**Core of a urethane wheel,** moulded round it, on a throwable robot. 400 a year.

From the inboard face, outboard positive:
- It turns on a fixed bronze bush, 22.92 mm across, from 0 to 15. The bush's 30 mm flange bears on the inboard face.
- Axle end: hexagon, 7.8 mm across flats, from 15.2 to 18.4, driving with up to 0.8 N m. A washer, 13.7 mm across, sits on the axle's end, from 18.4 to 20.9; its O-ring seals to a 14 mm bore.
- A V-ring's lip runs on the inboard face, 37.4 mm across.
- Up to 7, the wheel leaves 45 mm across for the core and the urethane that covers its rim. From 8.5 outward, the core stands free in a 30 mm hole.

Worst landings: 18.5 kN radially at 10 mm; 40 kN endways, arriving through the urethane from outboard. The urethane may neither turn on the hub nor pull off. Greased bore; mud and salt water outside.

The endways landing settles the shape. 40 kN of urethane needs a broad shoulder, so the inboard end is a 41 mm flange. Outside the 26 mm waist that is 789 mm², at 51 MPa. The part beyond the bush's flange overhangs, and bends at roughly 360 MPa where it is 4 mm thick. This asks for 7075-T6. The flange also gives the V-ring its track. Bare, this alloy pits in salt water, and the track with it, so the hub is hard anodised, 25 µm thick, before the urethane is moulded on. All sizes here hold after the coat: half its thickness grows out of each face, so the bores and the hexagon are cut 0.025 mm wide.

The rest is a 28 mm bell. Its bore, 23 mm and 15.3 mm deep, covers the whole bush with 0.08 mm of play and clears its tip by 0.3 mm. The radial load falls inside the bush's length, at 54 MPa on average.

A 3 mm floor closes the bell. Its broached hexagon, 8 mm across flats, leaves the axle 0.2 mm of play.

The urethane locks into the waist, 2.5 mm wide, and grips the flange's knurled rim. A collar beyond the floor, 18 mm outside and 14 mm inside, takes the washer's O-ring.

CAD program (CadQuery, mm):

```python
"""Hub, hard anodised 0.025 mm thick before the urethane is moulded on. All sizes are after the coat."""

import math

import cadquery as cq

TIP_CHAMFER = 0.3
END_PLAY = 0.1
HUB_D, HUB_BORE, HUB_DEPTH, HUB_FLOOR_T, HUB_WAIST_D, HUB_WAIST_W = 28, 23, 15.3, 3, 26, 2.5
HUB_FLANGE_D, HUB_FLANGE_T, HUB_RIM_T, HUB_RIM_R = 41, 4, 3, 1.5
HUB_L = HUB_DEPTH + HUB_FLOOR_T
THRUST_D = 30
HEX_AF = 8
MOUTH_D, MOUTH_BORE, WASHER_T = 18, 14, 2.5  # the washer's O-ring shuts the hub's outer end, and keeps its grease in
HUB_TOP = HUB_L + END_PLAY + WASHER_T


def outline(corners):
    """A face through corners (x, y) or (x, y, radius)."""
    points = [c[:2] for c in corners]
    sketch = cq.Sketch().polygon([*points, points[0]])
    for x, y, *radius in corners:
        if radius:
            sketch = sketch.vertices(cq.selectors.NearestToPointSelector((x, y, 0))).fillet(radius[0]).reset()
    return sketch


def turned(corners):
    """A solid of revolution about Z through corners (r, z) or (r, z, radius)."""
    return cq.Workplane("XZ").placeSketch(outline(corners)).revolve(360, (0, 0, 0), (0, 1, 0))


def hub_profile():
    """The hub's outside, from its thrust face. The urethane stands on the flange, whose rim is knurled (drawn plain here), and locks into the waist."""
    r, waist, flange, top = HUB_D / 2, HUB_WAIST_D / 2, HUB_FLANGE_D / 2, HUB_FLANGE_T + HUB_WAIST_W
    return [(flange, 0), (flange, HUB_RIM_T, HUB_RIM_R), (THRUST_D / 2, HUB_FLANGE_T), (waist, HUB_FLANGE_T), (waist, top), (r, top), (r, HUB_L, 1)]


def hub_mouth():
    """The washer's seat, from its lead-in down to its floor."""
    r = MOUTH_BORE / 2
    return [(r + TIP_CHAMFER, HUB_TOP), (r, HUB_TOP - TIP_CHAMFER), (r, HUB_L)]


def hub_blank():
    return turned([(0, 0), *hub_profile(), (MOUTH_D / 2, HUB_L), (MOUTH_D / 2, HUB_TOP), *hub_mouth(), (0, HUB_L)])


hex_socket = (
    cq.Workplane("XY")
    .workplane(offset=HUB_DEPTH)
    .polygon(6, HEX_AF / math.cos(math.pi / 6))
    .extrude(HUB_FLOOR_T)
)

result = (
    hub_blank()
    .faces("<Z")
    .workplane(origin=(0, 0, 0))
    .cskHole(HUB_BORE, HUB_BORE + 2 * TIP_CHAMFER, 90, depth=HUB_DEPTH)
    .cut(hex_socket)
)
```
